A ring must hold the glass of a wall clock clear of the hands. Heights are from the front of the dial, radii from its centre.

It stands on the dial, which ends at radius 174 mm. Just outside is a fence of 175 mm inner radius that rises 2 mm above the dial. The glass is a disc 352 mm across and 2 mm thick; its rear face belongs at 16.2 mm. It needs about 1 mm of room round its edge. Foam presses on its front with 52 N, between radii 172 and 176 mm.

The bezel shows everything inside radius 168 mm, so stay outside that. The bezel's skirt is at radius 189 mm and its front is more than 20 mm above the dial at radius 179 mm.

The ring is seen at a slant against a white dial. Indoors, 0 to 40 °C; 20,000 a year.

The ring has to step outward: its foot must stay inside the fence, while the glass above is wider than the dial. A moulding does this in one piece. It is white high-impact polystyrene, to match the dial.

The wall is 2 mm with 1° of draft. At the foot it thins from outside to 1.5 mm over the first 6 mm, which keeps it about 0.8 mm off the fence. The foot covers radii 172.5 to 174 mm, hidden from straight in front by the bezel.

At 16.2 mm a ledge carries the outer 3.2 mm of the glass, and a rim of 177 mm radius surrounds it with 1 mm of room. The ring ends level with the front of the glass, so the foam presses on glass alone.

From one gate, plastic runs about 550 mm each way. That is long for a 2 mm wall, so the weld line opposite needs checking on the first mouldings.

The part in OpenSCAD (millimetres):

```openscad
// Spacer.

$fn = 360;

GLASS_Z = 59.2;
GLASS_R = 176;
GLASS_T = 2;
DIAL_R = 174;
DIAL_T = 1;
DRAFT = 1;
DRAFT_SLOPE = tan(DRAFT);
CARRIER_Z = 42;
ROOT_FILLET = 0.5;
// the wall fills from one gate on the rim; it tapers outside to the foot
SPACER_T = 2;
FOOT_T = 1.5;
FOOT_H = 6;
ROOM = 1;  // round glass and spacer
DIAL_Z = CARRIER_Z + DIAL_T;

// Inner and outer outline of the spacer ring, each from its foot to its rim.
module spacer_section() {
    slope = DRAFT_SLOPE;
    seat = GLASS_Z - DIAL_Z;
    foot = DIAL_R - FOOT_T;
    rebate = GLASS_R + ROOM;
    top = seat + GLASS_T;
    under = seat - SPACER_T;
    inner = [
        [foot, 0],
        [foot + seat * slope, seat],
        [rebate, seat],
        [rebate + GLASS_T * slope, top]
    ];
    outer = [
        [DIAL_R, 0],
        for (z = [FOOT_H, under]) [foot + SPACER_T + z * slope, z],
        [rebate + SPACER_T, under],
        [rebate + SPACER_T + (top - under) * slope, top]
    ];
    polygon(concat(outer, [for (i = [len(inner) - 1 : -1 : 0]) inner[i]]));
}

module spacer() {
    rotate_extrude()
        // fillet the two inner corners, under the rim and in the glass seat
        offset(r = -ROOT_FILLET, $fn = 96)
            offset(delta = ROOT_FILLET)
                spacer_section();
}

spacer();
```
